- Side arm of a sweeper's frame. Three a side carry the deck cover; 1,200 a year.
- Datum: vehicle middle y = 0, ground z = 0, the arm's centreline x = 0.
- It stands on a 40 mm square post, centred at y = 220, top at z = 385.
- The deck cover's underside lies at z = 425, with an M5 screw at y = 326. Its folded edge has its inner face at y = 455.
- Inside y = 200 a lift moves; stay clear.
- The middle arm of each side also holds a damper's eye at x = −44, y = 285, z = 405. It pushes up with 2.3 kN, 5.75 kN in jolts.
- The front arm also carries a battery wall that hangs below it, 0.55 kN in jolts.
- One part must serve all six places. Outdoors, road spray.

The damper decides the section. Its 5.75 kN acts 45 mm outside the post's face: 259 N m of bending. It also sits 44 mm off the centreline, which adds 253 N m of twist, so I want a closed tube rather than an angle or channel.

Square tube 40 × 40 × 3 exactly fills the 40 mm between post and cover. With its rounded corners, bending gives 259,000 / 4,800 = 54 MPa and twist 31 MPa, together about 76 MPa at the top and bottom. The side wall nearer the damper is worse off: there the push itself adds 29 MPa of shear to the twist, and 60 MPa of shear counts as 60 × 1.73 = 104 MPa, against 235 for S235.

The tube is sawn square to 252 mm, from y = 200, flush with the post's inner face, to y = 452, 3 mm short of the cover's fold. It is welded to the post and powder coated with the frame.

The 3 mm wall is thin for an M5 thread, so the top has one 7 mm hole for a rivet nut, 126 mm from the inner end. That is the exact middle, so the tube can be welded in either way round.

The model, in CadQuery:

```python
"""Outrigger. Drawn along Z from its inner end, with its top toward +Y; on the vehicle that end lies at y = 200 and the tube's axis at z = 405."""

import cadquery as cq

RAIL = (40, 60, 3)
SQUARE = (40, 40, 3)
RIVET_NUT = {5: (7, 10), 6: (9, 12)}  # hole and length as set, for threads in walls of 3 and under
NUT_HOLE = {d: size[0] for d, size in RIVET_NUT.items()}
RAIL_Y = 220
RAIL_IN = RAIL_Y - RAIL[0] / 2
BAR_END_Y = 452
DECK_SCREW_Y = 326

length = BAR_END_Y - RAIL_IN

w, h, wall = SQUARE
bore = (
    cq.Workplane("XY")
    .rect(w - 2 * wall, h - 2 * wall)
    .extrude(length)
    .edges("|Z")
    .fillet(0.5 * wall)
)
top = (
    cq.Workplane("XZ", origin=(0, h / 2, DECK_SCREW_Y - RAIL_IN))
    .circle(NUT_HOLE[5] / 2)
    .extrude(wall + 0.5)
)
tube = (
    cq.Workplane("XY")
    .rect(w, h)
    .extrude(length)
    .edges("|Z")
    .fillet(1.5 * wall)
    .cut(bore)
    .cut(top)
)

result = tube
```
